Design the hold-down for a 30 kg battery, 330 x 173 mm in plan, in an open-sided box on a dumper. Datum is the line through two upright M6 rods, 342 mm apart, one beyond each end of the battery; it runs 15 mm outward of the battery's middle. The battery's flat top is the seat. Its terminals, 20 mm across, stand 70 mm inward of the datum. The box's outer cover is 75 mm outward, and above its edge a gap stays open that should be screened over its middle. The gap runs from the cover's edge, 11 mm above the battery's top, to the underside of a rail, 54 mm above it. The rods end 14 mm above the battery's top. End walls stand 192 mm from the middle. Jolts lift the battery with up to 600 N. Hands reach in here to change batteries, and rain gets in. There are two batteries a machine: 600 a year.

One plate holds the battery and, with its outer edge bent up, screens the gap. It is laser cut from 3 mm S235, bent once at 3 mm inside radius and powder coated.

The strap is 362 x 40 mm with 6.6 mm holes for the rods. When the battery lifts, its stiff case bears near its ends, only 6 mm from the rods. Half of 600 N at 6 mm is 1.8 N m, and a 40 x 3 mm section takes that at 30 MPa.

The inner edge stops 20 mm from the rod line, which leaves 40 mm to the terminals, so steel can't bridge them. In the middle a wing reaches 73 mm outward, 2 mm short of the cover. It is 200 mm wide at its root and tapers to 180 mm. Outer corners are rounded at 5 mm, and the cut edges are broken by 0.3 mm for the hands.

A flat wing fails as a screen: its upper face lies 8 mm below the cover's edge, and all 43 mm of the gap stay open. So the wing has a lip bent up along its outer edge, with its outer face 73 mm from the rod line and its top 38 mm above the battery's top. It closes 27 mm of the gap. That leaves a 16 mm slit under the rail, because the plate must rise 14 mm to come off the rods, and the lip then passes 2 mm below the rail.

The model, in CadQuery:

```python
"""Battery clamp. +y is outward; its wing lies on the battery, and a lip bent up just inside the cover screens the gap above it."""

import cadquery as cq

SIDES = (-1, 1)
WING_Y = 312
COVER_T = 2
EDGE_BREAK = 0.3  # on the cut edges that a hand meets, where a piece is too large for the tumbler and is brushed
TIE_DOWN_DX, TIE_DOWN_Y, CLAMP_T = 171, 235, 3
LIP_TOP = 38  # above the battery's top; the plate rises 14 to come off its rods, and the rail lies at 54

end, wing = TIE_DOWN_DX + 10, WING_Y - COVER_T - 2 - TIE_DOWN_Y
flat = wing - 2 * CLAMP_T - 1  # clear of the lip's bend
lip_width = 180

plate = (
    cq.Workplane("XY")
    .polyline([
        (-end, -20), (end, -20), (end, 20), (100, 20), (90, flat - 6),
        (90, flat), (-90, flat), (-90, flat - 6), (-100, 20), (-end, 20),
    ])
    .close()
    .extrude(CLAMP_T)
    .edges("|Z and (not >Y)")
    .fillet(5)
)

# the lip, with its bend
lip = (
    cq.Workplane("YZ")
    .moveTo(flat, 0)
    .lineTo(wing - 2 * CLAMP_T, 0)
    .tangentArcPoint((wing, 2 * CLAMP_T), relative=False)
    .lineTo(wing, LIP_TOP)
    .lineTo(wing - CLAMP_T, LIP_TOP)
    .lineTo(wing - CLAMP_T, 2 * CLAMP_T)
    .tangentArcPoint((wing - 2 * CLAMP_T, CLAMP_T), relative=False)
    .lineTo(flat, CLAMP_T)
    .close()
    .extrude(lip_width / 2, both=True)
    .edges("|Y and >Z")
    .fillet(5)
)

result = (
    plate.union(lip)
    # all edges but those across the sheet's thickness and the lines where the bend begins and ends
    .edges()
    .filter(lambda e: round(e.Length(), 3) not in (CLAMP_T, lip_width))
    .chamfer(EDGE_BREAK)
    .faces("<Z")
    .workplane(origin=(0, 0, 0))
    .pushPoints([(s * TIE_DOWN_DX, 0) for s in SIDES])
    .hole(6.6)
)
```
